- Carries the weight of a 110 g battery that hangs through a hat's deck. It sees 1.1 N at rest and a few times that when the hat is pulled on.
- Datum: the cap's axis (x right, y back) and the deck's underside.
- Above it: a 9 mm plywood collar, fixed to the deck, whose lower face it joins. The collar borders the battery at the front (y 31 to 39.8) and at the right (x −30.2 to −21).
- Battery: 30 × 30 mm, centred at (−45.4, 55), held by a 20 × 20 mm hook-and-loop pad centred at (−43, 54).
- Two 3 mm dowels, at (−25.5, 50) and (−44, 35.5), end 18 mm below the deck's top; the deck is 5 mm thick.
- Below it: the cap, radius 90 mm, centred 89.2 mm under the datum, not to be touched.
- Everything stays within 95 mm of the axis.
- One a year.

For a battery of 110 g the shelf can be a plain plate of 5 mm plywood, glued under the collar. The load acts about 15 mm behind the collar's front arm: 1.1 × 15 = 17 N mm, almost nothing for a plate that the arc still leaves 23 mm wide there.

The plate reaches from x −55 to −21 and from y 31 to 66. That backs the whole pad; the battery's outer edges may overhang. The dowels enter 3.1 mm drilled holes and stop 1 mm above the lower face, so nothing sticks out toward the cap.

The cap comes closest at the inner corner. At the shelf's lower face its radius is 49.5 mm, and the plate is cut back to 51 mm. The laser cuts outline and arc together, and the other corners are rounded to 3 mm.

The part in OpenSCAD (millimetres):

```openscad
// Battery shelf. z = 0 is its lower face, 14 mm below the deck's underside.

$fn = 96;

PLY = 5;
SEAT_X = [-55, -21];  // collar and shelf under the deck
SEAT_Y = [31, 66];
SHELF_IN = 51;
SEAT_R = 3;
SEAT_DOWELS = [[-25.5, 50], [-44, 35.5]];
DOWEL_HOLE = 3.1;

// The outline that collar and shelf share, cut back at the inside to clear the cap.
module battery_seat(back, inside) {
    difference() {
        translate([SEAT_X[0], SEAT_Y[0]])
            offset(r = SEAT_R)
                offset(delta = -SEAT_R)
                    square([SEAT_X[1] - SEAT_X[0], back - SEAT_Y[0]]);
        circle(r = inside, $fn = 360);
        for (p = SEAT_DOWELS)
            translate(p)
                circle(d = DOWEL_HOLE);
    }
}

linear_extrude(height = PLY)
    battery_seat(SEAT_Y[1], SHELF_IN);
```
